A small tracked robot needs a part that holds each track's wheel drive on the end of a welded frame beam, 20 a year. Measured from the sprocket's axis, the drive has a 100 mm spigot and six M10 threads on a 122 mm circle, and its track's middle runs 31 mm outboard of its mounting face; the beam, a 60 x 120 x 4 mm mild steel box, starts 110 mm ahead of the axis, reaches from 65 mm below to 55 mm above it, and can be placed sideways to suit. The track pulls forward with up to 7.6 kN, the drive turns with up to 570 N m, and everything must stay inside the track's inner face, which runs 100 mm from the axis.

The drive sits outboard of the beam, so the track's pull bends whatever joins them. A flat plate on the beam's outer face does this with one laser cut and fillet welds. At 10 mm thick, the pull acts 36 mm from its middle: 7.6 kN × 36 mm = 274 N m. Where the beam begins the plate is 122 mm high, which gives about 135 MPa. The drive's 570 N m bends the same section edgewise and adds 23 MPa, and the pull itself compresses it with 6 MPa: about 165 MPa in all, against a yield of 235 MPa. An 8 mm plate would see about 240 MPa, which is over the yield.

The plate overlaps the beam by 140 mm. Over the last 100 mm its edges lie 14 mm inside the beam's, so the weld there lands on flat wall and not on the rounded corners. Round the drive it follows a 74 mm radius, well inside the track, and leaves 7.5 mm of metal outside the screw holes. The bore is 100.5 mm and the holes 11 mm, so the spigot centres the drive and the screws pass freely.

The part in build123d (millimetres):

```python
"""Motor plate."""

from math import cos, radians, sin
from build123d import *

AXLE_Z = 140
DRIVE_SPIGOT_D = 100
DRIVE_PCD = 122
DRIVE_SCREWS = 6
MOTOR_PLATE_R = 74
BEAM_H = 120
BEAM_TOP = 195
PLATE_T = 10
CUT = Mode.SUBTRACT


def polar(r, angle):
    return r * cos(radians(angle)), r * sin(radians(angle))


def circle_of(pcd, count, start=0):
    return [polar(pcd / 2, start + 360 * k / count) for k in range(count)]


def outline(points, holes=(), on=Plane.XY):
    """A polygon; a third number rounds that corner. Holes are (x, y, diameter)."""
    with BuildSketch(on) as sketch:
        Polygon(*[p[:2] for p in points], align=None)
        for x, y, r in (p for p in points if len(p) > 2):
            fillet(sketch.vertices().sort_by_distance((x, y, 0))[0], r)
        for x, y, d in holes:
            with Locations((x, y)):
                Circle(d / 2, mode=CUT)
    return sketch.sketch


def holes_at(points, d):
    return [(x, y, d) for x, y in points]


BEAM_Z = BEAM_TOP - BEAM_H / 2

r, low, high = MOTOR_PLATE_R, BEAM_Z - BEAM_H / 2 + 14 - AXLE_Z, BEAM_TOP - 14 - AXLE_Z
with BuildPart() as part:
    points = [(-r, -r, r - 1), (90, -r, 40), (130, low), (250, low, 8), (250, high, 8), (150, high), (80, r, 40), (-r, r, r - 1)]
    extrude(outline(points, [(0, 0, DRIVE_SPIGOT_D + 0.5), *holes_at(circle_of(DRIVE_PCD, DRIVE_SCREWS), 11)]), PLATE_T)

result = part.part
```
